Insulation for the neutral bar of a fire-resistant busway, 690 V between phases. The bar is copper, 120 x 5 with round edges, 1960 long. Sizes run from its mid-length, mid-height and middle plane.
- It must still insulate after 180 minutes at 950 °C.
- Up to 855, phase L3's insulation and a hard packer bear on its flats, each 3.75 from the plane. A short circuit presses with 0.38 MPa, and nothing may work loose.
- From 855 to 888 a silicone seal surrounds it. L3's copper is 2.5 away with 1.0 of insulation, and 0.5 of silicone must fit between.
- From 893 the bar cranks 8.5 sideways at 18°. Its last 52 at each end must stay bare for a joint pack.
- At mid-length each edge has a scallop, R25 and 8 deep. A ceramic stop reaches in to 54 from mid-height and may not touch as the housing is closed. In a burning riser the bar comes to rest on the two stops, through its insulation, with 100 N.
- 6,000 a year.

Polyester film would melt out in the fire and leave the bars loose, so the insulation is glass-backed mica tape in silicone resin. Tape can be wound over the cranks and through the scallops, where a rigid sleeve would not pass. It is then impregnated and hot-pressed to size, which makes it hard enough to pass the clamp and the short-circuit pressure.

Over the clamped 1710 it is 1.25 thick, which brings the flats to 3.75 from the plane. With L3's own layer there are 2.5 between the conductors, for 690 / √3 = 398 V.

From 855 outward it drops to 1.0, and that leaves the 0.5 for silicone. It runs on to 928, 40 beyond the seal, so the surface path from bare copper back to the housing is long.

In the scallops the layer keeps its 1.25. Its surface there lies 53.25 from mid-height, 0.75 short of the stop. In a burning riser the bar slides about 1 before the stops catch it. Should the burnt mica crush there, the copper rests on ceramic, which insulates too.

CAD program (CadQuery, mm):

```python
"""Mica wrap N."""

from math import radians, tan
import cadquery as cq

LENGTH = 1960  # over the tips; the joint pack makes it 2000
HOUSING_LENGTH = 1770
BAR_HEIGHT = 120  # centred in the housing
BAR_THICKNESS = 5
TIP_PITCH = 16
TIP_BARE = 52
CRANK_X = 893
CRANK_RADIUS = 8  # inside
CRANK_ANGLE = 18
WRAP = 1.25  # thirteen layers of mica
END_WRAP = 1  # ten layers from the end seals outward, which leaves 0.5 for silicone between neighbours
STACK_PITCH = BAR_THICKNESS + 2 * WRAP
CRANK = STACK_PITCH - TIP_PITCH
END_SEAL_DEPTH = 30  # inside the housing
CLAMPED_LENGTH = HOUSING_LENGTH - 2 * END_SEAL_DEPTH
SCALLOP_RADIUS = 25  # gentle enough for the tape to follow
SCALLOP_DEPTH = 8  # leaves 520 mm2
SCALLOP_CHAMFER = 1
SCALLOP_Z = BAR_HEIGHT / 2 - SCALLOP_DEPTH + SCALLOP_RADIUS


def bar_path(length):
    """The middle line of a conductor: straight through the housing, cranked out to its tip at both ends."""
    end = length / 2
    knee = CRANK_X + abs(CRANK) / tan(radians(CRANK_ANGLE))
    points = [(-end, CRANK, 0), (-knee, CRANK, 0), (-CRANK_X, 0, 0), (CRANK_X, 0, 0), (knee, CRANK, 0), (end, CRANK, 0)]
    return cq.Wire.makePolygon([cq.Vector(*p) for p in points]).fillet(CRANK_RADIUS + BAR_THICKNESS / 2)


def scallops(wrap=0):
    """What both scallops and their chamfers take off a live bar, or off a bar with a wrap of that thickness."""
    face, wall, bevel = BAR_THICKNESS / 2 + wrap, SCALLOP_Z - SCALLOP_RADIUS + wrap, SCALLOP_CHAMFER + wrap / 2
    return (
        cq.Workplane("YZ")
        .polyline([(-face, SCALLOP_Z), (-face, wall - bevel), (bevel - face, wall), (face - bevel, wall), (face, wall - bevel), (face, SCALLOP_Z)])
        .close()
        .revolve(360, (0, SCALLOP_Z), (1, SCALLOP_Z))
        .mirror("XY", union=True)
    )


length = LENGTH - 2 * TIP_BARE
path, bare_seats, wrapped_seats = bar_path(length), scallops(), scallops(WRAP)

seat_lining = (
    cq.Workplane("YZ")
    .slot2D(BAR_HEIGHT + WRAP, BAR_THICKNESS + WRAP, 90)
    .extrude(SCALLOP_RADIUS, both=True)
    .intersect(bare_seats)
)
end_wrap = (
    cq.Workplane("YZ", origin=(-length / 2, CRANK, 0))
    .slot2D(BAR_HEIGHT + 2 * END_WRAP, BAR_THICKNESS + 2 * END_WRAP, 90)
    .slot2D(BAR_HEIGHT, BAR_THICKNESS, 90)
    .sweep(path)
)
clamped_wrap = (
    cq.Workplane("YZ")
    .slot2D(BAR_HEIGHT + 2 * WRAP, STACK_PITCH, 90)
    .slot2D(BAR_HEIGHT + END_WRAP, BAR_THICKNESS + END_WRAP, 90)
    .extrude(CLAMPED_LENGTH / 2, both=True)
)

result = end_wrap.union(seat_lining).union(clamped_wrap).cut(wrapped_seats)
```
